The lower half of a crane's handle turns freely under the upper half. Your part closes the upper housing from below and carries everything that hangs there, up to 1.35 kN. Heights are from the housing's lower face.

The housing is 86 across flats, with a 60 mm bore and four M5 threads on a 73 mm circle. A 20 mm stem passes through the middle. On it are a 6804 ball bearing (32 outside, 7 wide) from -16 to -9, for centring, and a 51104 thrust bearing (35 outside, 10 high) from -4 to +6, which takes the weight. Just under the ball bearing the stem widens to 23.5 mm, and at -17 to a flange of 60 mm. The crown of the lower half, 94 across, turns with its top at -20, and nothing may touch it.

Hands are close by, so no sharp rims. 200 a year, for indoor use.

All the fits lie on one axis, so this is a turned disc. Aluminium 6061 is strong enough, light in the hand, and can be anodised.

The disc is 16 mm thick, which leaves 4 mm over the turning crown and 1 mm over the stem's flange. A 59.94 mm spigot, 3 high, centres it in the housing. From above, a 35.2 mm recess takes the thrust bearing's lower race with a little play, so that only the ball bearing centres the stem. That one is pressed from below into a 31.98 mm seat, 7 deep. Between the two a 5 mm web with a 28 mm hole carries the load: 1.35 kN over π × 32 × 5 mm is under 3 MPa in shear.

Four M5 screws come up from below. Their heads lie in 6 mm counterbores, 1 mm under the surface, clear of the crown. The disc is 108 mm across, and both its rims have 3 mm chamfers for the hands.

The part in build123d (millimetres):

```python
"""Swivel base, the way up that it is fitted. z = 0 is its underside; the housing's lower face is at z = 16."""

import math
from build123d import *

CLEAR = {3: 3.4, 4: 4.5, 5: 5.5, 6: 6.6, 8: 9, 10: 11, 12: 13.5}  # ISO 273 medium
EDGE = 0.5
SNUG = 0.02  # interference of thin ball bearing rings in aluminium
DISC_D, DISC_T = 108, 16
SWIVEL_ROOM = 60
SWIVEL_CIRCLE = 73
THRUST, STEM_BEARING = (20, 35, 10), (20, 32, 7, 23.8)  # 51104 and 6804
CUT = Mode.SUBTRACT


def half_section(*points):
    with BuildSketch(Plane.XZ) as sketch:
        Polygon(*points, align=None)
    return sketch.sketch


def steps(start, *rows):
    """Half section of a stepped shaft or bore: from z = start, each row is (diameter, the z where it ends)."""
    points = [(0, start)]
    for d, end in rows:
        points += [(d / 2, points[-1][1]), (d / 2, end)]
    return half_section(*points, (0, points[-1][1]))


def rims(piece, *rows):
    """The round edges about the z axis, each named by (diameter, z)."""
    circles = piece.edges().filter_by(GeomType.CIRCLE)
    return [e for e in circles for d, z in rows if abs(2 * e.radius - d) < 0.06 and (e.arc_center - Vector(0, 0, z)).length < 0.01]


def facing(point, way):
    return Location(Plane(origin=point, z_dir=way))


def polar(r, angle, z=0):
    return Vector(r * math.cos(math.radians(angle)), r * math.sin(math.radians(angle)), z)


def circle_of(d, count, z=0, start=0):
    return [polar(d / 2, start + 360 * k / count, z) for k in range(count)]


with BuildPart() as base:
    revolve(steps(0, (DISC_D, DISC_T), (SWIVEL_ROOM - 0.06, DISC_T + 3)), Axis.Z)
    revolve(steps(0, (STEM_BEARING[1] - SNUG, STEM_BEARING[2]), (28, DISC_T - 4), (THRUST[1] + 0.2, DISC_T + 3)), Axis.Z, mode=CUT)
    chamfer(rims(base, (DISC_D, 0), (DISC_D, DISC_T)), 3)
    chamfer(rims(base, (STEM_BEARING[1], 0), (SWIVEL_ROOM - 0.06, DISC_T + 3), (THRUST[1] + 0.2, DISC_T + 3)), EDGE)
    with Locations(*[facing(p, (0, 0, -1)) for p in circle_of(SWIVEL_CIRCLE, 4, start=45)]):
        CounterBoreHole(CLEAR[5] / 2, 5, 6)

result = base.part
```
